End cap of a hollow float in a pool robot's handle. It must close the float's body for good, watertight at 0.5 bar outside pressure.

Datum: the body's rim plane, outward positive; heights from the float's underside (mm).
- The body is ASA with a 2.5 wall. Section corners (x, height, radius): (±15.6, 0, 9.6), (±67.5, 47.8, 11.3), (0, 90, 97). Its rim has an inner step, 1.2 in from the skin and 2.2 deep.
- The float slides endwise into a cradle. An arm then closes the end: its inner face is at 12, its outer face at 36, and an opening in it lets the float's section through.
- A cradle rib under the float's middle ends at -0.3. Between rib and arm there is free room 10 deep below the float. Use it to stop endwise movement.
- The owner's thumb must get a hold on the outer end.

Sun and chlorine; 80,000 a year.

A permanent seal without glue means ultrasonic welding, and that works best between like plastics, so the cap is moulded in ASA like the body.

A tongue enters the body's step. Its edge narrows to about 0.1 mm and stands 0.4 mm too long; the weld melts that edge and the cap settles on the rim.

The cap is a cup 35.5 mm deep with a 2.5 mm wall, ending just inside the arm's outer face. Outside pressure bends its flat face and loads the seam, so three 2 mm webs run from the middle to the top and the two slanting sides, down to 0.5 mm short of the rim plane.

A keel 2.8 mm wide hangs 5.4 mm below the underside and reaches 11.4 mm out. It lies between the cradle's rib and the arm, so the float can't slide either way once the arm is on. A scoop in the top of the closed end gives the thumb its hold.

CAD program (CadQuery, mm):

```python
"""Float cap. z = 0 meets the body's rim plane once welded, outward positive; y is height, with the float's underside at 410.4."""

import math
import cadquery as cq

THIN = 2.5
DRAFT, FINE = 1, 0.6  # on walls; on ribs, bosses and deep cores
SIDE_Y = 162
ARM_IN = 14
ARM_OUT = 38
FLOAT = [(15.6, 410.4, 9.6), (67.5, 458.2, 11.3), (0, 500.4, 97)]
FLOAT_SEAM = 164
BRIDGE_HALF, FLOAT_OUT = SIDE_Y + ARM_IN, SIDE_Y + ARM_OUT - 0.5
WELD_STEP, WELD_DEEP, WELD_TRAVEL = 1.2, 2.2, 0.4  # the floats' ultrasonic seam


def both(half):
    """A symmetric list of corners from its right half."""
    return [*half, *[(-p[0], *p[1:]) for p in half[::-1] if p[0]]]


def lean(length, draft=FINE):
    return abs(length) * math.tan(math.radians(draft))


def corners(points):
    """Each corner with its radius and the directions in and out."""
    spots = [cq.Vector(*p[:2]) for p in points]
    for k, p in enumerate(points):
        yield spots[k], p[2] if len(p) > 2 else 0, (spots[k] - spots[k - 1]).normalized(), (spots[(k + 1) % len(spots)] - spots[k]).normalized()


def inset(points, d):
    """The same corners, d further in; they run anticlockwise."""
    moved = []
    for p, r, a, b in corners(points):
        q = p + cq.Vector(-a.y - b.y, a.x + b.x) * (d / (1 + a.dot(b)))
        moved.append((q.x, q.y, r - d if r else 0))
    return moved


def outline(points, z=0):
    """A wire through corners (x, y) or (x, y, radius)."""
    bends = []
    for p, r, a, b in corners(points):
        half = math.acos(a.dot(b)) / 2
        bends.append((p - a * (r * math.tan(half)), p + (b - a).normalized() * (r * (1 / math.cos(half) - 1)), p + b * (r * math.tan(half))) if r else (p,))
    path = cq.Workplane("XY", origin=(0, 0, z)).moveTo(bends[0][0].x, bends[0][0].y)
    for bend, following in zip(bends, bends[1:] + bends[:1]):
        if len(bend) > 1:
            path = path.threePointArc((bend[1].x, bend[1].y), (bend[2].x, bend[2].y))
        path = path.lineTo(following[0].x, following[0].y)
    return path.close().val()


def stack(*levels, ruled=True):
    """A loft through (corners, z)."""
    return cq.Workplane(obj=cq.Solid.makeLoft([outline(points, z) for points, z in levels], ruled))


def prism(points, z0, z1, draft=DRAFT):
    """The corners at z0, drawn to z1 and narrowing by the draft."""
    return stack((points, z0), (inset(points, lean(z1 - z0, draft)), z1))


def peg(d, z0, z1, spot, draft=FINE):
    """A round post, d across at z0, narrowing toward z1."""
    return cq.Workplane(obj=cq.Solid.makeCone(d / 2, d / 2 - lean(z1 - z0, draft), abs(z1 - z0), cq.Vector(*spot, z0), cq.Vector(0, 0, z1 - z0)))


def rib(a, b, thick):
    """The corners of a rib from a to b."""
    a, b = cq.Vector(*a), cq.Vector(*b)
    side = cq.Vector(a.y - b.y, b.x - a.x).normalized() * (thick / 2)
    return [(p.x + s * side.x, p.y + s * side.y) for p, s in ((a, -1), (b, -1), (b, 1), (a, 1))]


def float_body(deep, wall):
    """Half a float, `wall` in from its skin: open at z = 0, with the thumb scoop at its closed end."""
    levels = [(deep + 1, 10.5), (deep - 12, 9), (deep - 24, 4), (deep - 30, -1)]
    body = prism(inset(both(FLOAT), wall), 0, deep - wall, FINE)
    if not wall:
        body = body.faces(">Z").edges().fillet(1.2)
    scoop = stack(
        *[(inset(both([(11, 483 - d, 7), (11 + 1.05 * (d + 8), 491)]), -wall), z - wall * (k > 0)) for k, (z, d) in enumerate(levels)],
        ruled=False,
    )
    return body.cut(scoop)


def float_cup(deep):
    return float_body(deep, 0).cut(float_body(deep, THIN))


shape, deep, middle = both(FLOAT), FLOAT_OUT - FLOAT_SEAM, (0, 455)

# its edge is the energy director; drawn before the weld, which melts it and shuts the seam
tongue = stack(
    (inset(shape, WELD_STEP + 0.1), 0), (inset(shape, WELD_STEP + 0.15), -WELD_DEEP), (inset(shape, 1.85), -WELD_DEEP - WELD_TRAVEL)
).cut(stack((inset(shape, THIN), 0), (inset(shape, THIN - 0.05), -WELD_DEEP), (inset(shape, 1.95), -WELD_DEEP - WELD_TRAVEL)))

# they carry the seam against the water's pressure
webs = peg(3.2, deep, 0.5, middle)
for tip in [(0, 500), (-50, 425), (50, 425)]:
    webs = webs.union(prism(rib(middle, tip, 2), deep, 0.5, FINE))
webs = webs.intersect(float_body(deep, 1))

# this keel lies between the cradle's rib and the arm
keel = (
    cq.Workplane("XY", origin=(0, (405 + 411.5) / 2, 0))
    .rect(2 * 1.4, 411.5 - 405)
    .extrude(BRIDGE_HALF - FLOAT_SEAM - WELD_TRAVEL - 0.2, taper=DRAFT)
)

cap = float_cup(deep).union(tongue).union(webs).union(keel)
cap = cap.cut(peg(3, deep, deep - 0.4, (0, 446), 20))  # the dimple in its face

result = cap
```
